Two landing tubes, 19.05 mm across, carry a 47.5 kg spraying drone, and each needs two soft feet that keep the tube's axis 22 mm above the ground and protect the fittings beside them, which reach 14 mm below that axis. The free length of tube at each foot is at least 115 mm. A clumsy landing can put 700 N on one foot, the ground is stubble, gravel or a truck bed, and 80,000 feet are needed a year.

The foot is a thick foam ring moulded in one piece in a closed mould, with a skin that sheds mud. It is 44 mm across in the middle, which gives the 22 mm ride height and leaves about 12 mm of foam under the tube.

It has to take up the shock within 8 mm, before the fittings touch. Squeezed that far, the contact patch is 34 mm wide in the middle and, with the taper and the rounded ends, covers about 2,300 mm², so 700 N presses on the ground with about 0.3 MPa. But the tube bears on a strip of foam only 19 x 76 mm, so the foam under it must push back with about 0.48 MPa when it is squeezed from 12.5 to 4.5 mm; its density is to be settled by drop tests. The 76 mm length leaves room to slide it along the tube.

The bore is 1 mm smaller than the tube, so it grips by stretch alone and a worn foot can be pulled off. The outside tapers to 40 mm at both ends, which helps it leave the mould, and the end edges are rounded to 7 mm so that stubble doesn't catch them.

The part in CadQuery (millimetres):

```python
"""Skid pad. The tube's axis is z, and the origin is at the middle of the pad's length."""

import cadquery as cq

SKID_Z = 22
SKID_D = 19.05
PAD_L = 76

piece = (
    cq.Workplane("XZ")
    .polyline([(0, -PAD_L / 2), (SKID_Z - 2, -PAD_L / 2), (SKID_Z, 0), (SKID_Z - 2, PAD_L / 2), (0, PAD_L / 2)])
    .close()
    .revolve(360, (0, 0), (0, 1))
    .faces("<Z or >Z")
    .edges()
    .fillet(7)
    .faces(">Z")
    .workplane(origin=(0, 0, 0))
    .hole(SKID_D - 1)
)

result = piece
```
